- 8,000 a year, two in each power wheelchair.
- Parts the motor from the planetary reducer in a greased wheel drive, and carries one end of the rotor shaft.
- Datum: the motor case's joint face, z = 0; z points to the reducer.
- Motor case: bore 77.92 mm, outside 110 mm.
- Gear case: joint face at z = 4, bore 79.90 mm, outside 110 mm. Its ring gear starts at z = 7 and must not creep out.
- Four M6 screws on a 97 mm circle pull the two cases together through this part.
- Rotor bearing 10 × 22 × 6, from z = -4 to 2. The shaft goes on to a sun gear in the reducer, so it must run true to the gear case.
- Keep clear of the rotor, which ends at z = -6, and of the coils, which reach z = -1.5 between 52 and 69 mm diameter.
- Rotor torque peaks at 2.2 N m.

Loads are small here and alignment is everything, so this is a thin disc with accurate spigots. At 8,000 a year it is die-cast in A380. The joints, spigots and bearing seat are then machined.

The 4 mm flange is clamped between the cases and has four 6.6 mm holes. A spigot on each side, 77.88 and 79.86 mm across, enters its bore with 0.04 mm of play. The one on the reducer side is 3 mm high and ends against the ring gear, which it holds in.

The bearing seat opens toward the motor, as does the motor spigot, so both can be turned in one chucking. The reducer-side spigot follows in a second one, located on the first spigot, to keep the seat true to the gear case. The seat is 6.2 mm deep, which leaves 0.2 mm free behind the pressed-in bearing. A 17 mm passage leaves a lip behind it.

Between boss and rim the web thins to 3.5 mm. That makes an annular room for the coils, with 2 mm to spare at their ends. The boss stops 2 mm short of the rotor.

CAD program (FreeCAD, mm):

```python
"""Bearing plate. The motor case's joint face, z = 0 in the brief, lies at z = 176 here; z points to the reducer in both."""

import math
import FreeCAD as App
import Part
from FreeCAD import Vector

PRESS = 0.01  # interference of the bearing in its seat
RING_SHRINK, STATOR_SHRINK = 0.1, 0.08  # interference in the warmed cases


def polar(centre, radius, angle):
    return centre[0] + radius * math.cos(math.radians(angle)), centre[1] + radius * math.sin(math.radians(angle))


def ring_of(radius, count, start=0):
    return [polar((0, 0), radius, start + 360 * k / count) for k in range(count)]


CASE_R = 55
GEAR_MOUTH = 180
CASE_SCREWS = ring_of(48.5, 4, 45)
RING_D = 80
RING_FROM = 183
MOTOR_MOUTH = 176
STATOR_D = 78
ROTOR_BEARING, ROTOR_SEATS, ROTOR_BOSS_D, ROTOR_PASS_D = (10, 22, 6), (130, 172), 29, 17  # 6900


def face_of(pieces):
    """A face from arcs (start, middle, end) and points, joined by straight lines."""
    edges = []
    for this, then in zip(pieces, pieces[1:] + pieces[:1]):
        if len(this) == 3:
            edges.append(Part.Arc(*this).toShape())
        if (then[0] - this[-1]).Length > 1e-5:
            edges.append(Part.makeLine(this[-1], then[0]))
    return Part.Face(Part.Wire(edges))


def outline(corners):
    """A face through corners (radius, z), or (radius, z, rounding) where the corner is rounded."""
    pieces = []
    for before, this, after in zip(corners[-1:] + corners[:-1], corners, corners[1:] + corners[:1]):
        at = Vector(this[0], 0, this[1])
        if len(this) < 3:
            pieces.append([at])
            continue
        a, b = ((Vector(p[0], 0, p[1]) - at).normalize() for p in (before, after))
        half = a.getAngle(b) / 2
        run = this[2] / math.tan(half)
        pieces.append([at + a * run, at + (a + b).normalize() * (this[2] / math.sin(half) - this[2]), at + b * run])
    return face_of(pieces)


def spin(profile):
    """Revolves corners (radius, z) about z."""
    return outline(profile).revolve(Vector(0, 0, 0), Vector(0, 0, 1), 360)


def bearing_plate_profile():
    ring, stator = (RING_D - RING_SHRINK) / 2 - 0.02, (STATOR_D - STATOR_SHRINK) / 2 - 0.02
    seat, boss, way = (ROTOR_BEARING[1] - PRESS) / 2, ROTOR_BOSS_D / 2, ROTOR_PASS_D / 2
    low, high, foot, floor = MOTOR_MOUTH, GEAR_MOUTH, ROTOR_SEATS[1], ROTOR_SEATS[1] + ROTOR_BEARING[2] + 0.2
    lip = MOTOR_MOUTH - 3
    web = [(ring - 3.5, RING_FROM), (ring - 4, GEAR_MOUTH, 0.8)]
    under = [(boss - 0.3, foot), (boss, MOTOR_MOUTH + 0.5, 0.8), (stator - 3.5, MOTOR_MOUTH + 0.5, 0.8), (stator - 3, lip)]
    return [(CASE_R, low), (CASE_R - 0.2, high), (ring, high), (ring, RING_FROM - 0.5), (ring - 0.5, RING_FROM), *web, (way, GEAR_MOUTH), (way, floor), (seat, floor), (seat, foot + 0.5), (seat + 0.5, foot),
            *under, (stator - 0.5, lip), (stator, lip + 0.5), (stator, low)]


plate = spin(bearing_plate_profile())
for x, y in CASE_SCREWS:
    plate = plate.cut(Part.makeCylinder(6.6 / 2, GEAR_MOUTH - MOTOR_MOUTH, Vector(x, y, MOTOR_MOUTH)))

result = plate
Part.show(result)
```
